The battery door of a cargo drone is a 1.5 mm aluminium sheet, hinged at the bottom and held shut by one small turning latch at the top. The door needs backing where the latch presses.

Heights are from the tray; sideways from the door's centre line.

- Door: top edge at 180 mm. A 22 mm finger hole is centred at 102 mm. Air slots begin 31 mm to each side.
- Latch: bears on the outside, on the centre line, from 167.5 mm up to the top edge, 10 mm wide.
- Load: in a 1 g stop two 8 kg batteries push at 50 mm height; the hinge is at 2.5 mm. The latch then takes 44 N.
- Inside, 7 mm is free between door and batteries.
- A hold-down strap crosses above 182 mm.
- 150 a year.

Only a small spot needs help, so I back it with a plate and leave the rest of the door thin. A second 1.5 mm layer of 5052, riveted on the inside, doubles the bending stiffness there. The same sheet as the door can supply it, cut flat and painted.

The plate is 28 mm wide and runs from 122 to 176 mm. The latch overlaps its top 8.5 mm. The length below spreads the 44 N down the door instead of creasing it at the latch. It stops 9 mm above the finger hole and well inside the air slots.

Two 3.1 mm holes on the centre line, at 139 and 162 mm, take 3 mm rivets. Both lie below the latch's tip, so it turns over a smooth face. The plate and a rivet head together use about 3.3 of the 7 mm inside. The corners have a 4 mm radius.

The model, in CadQuery:

```python
"""Door doubler, drawn lying flat: x is from the door's centre line, y is the height above the tray."""

import cadquery as cq

BOX_T = 1.5
RIVET_D = 3
DOUBLER, DOUBLER_RIVETS = (14, 122, 176), [(0, 139), (0, 162)]  # riveted behind the door, where the latch bears on it: half width, from, to

RIVET_HOLE = RIVET_D + 0.1

half, low, top = DOUBLER
result = (
    cq.Workplane("XY")
    .center(0, (low + top) / 2)
    .rect(2 * half, top - low)
    .extrude(BOX_T)
    .edges("|Z")
    .fillet(4)
    .cut(cq.Workplane("XY").pushPoints(DOUBLER_RIVETS).circle(RIVET_HOLE / 2).extrude(BOX_T))
)
```
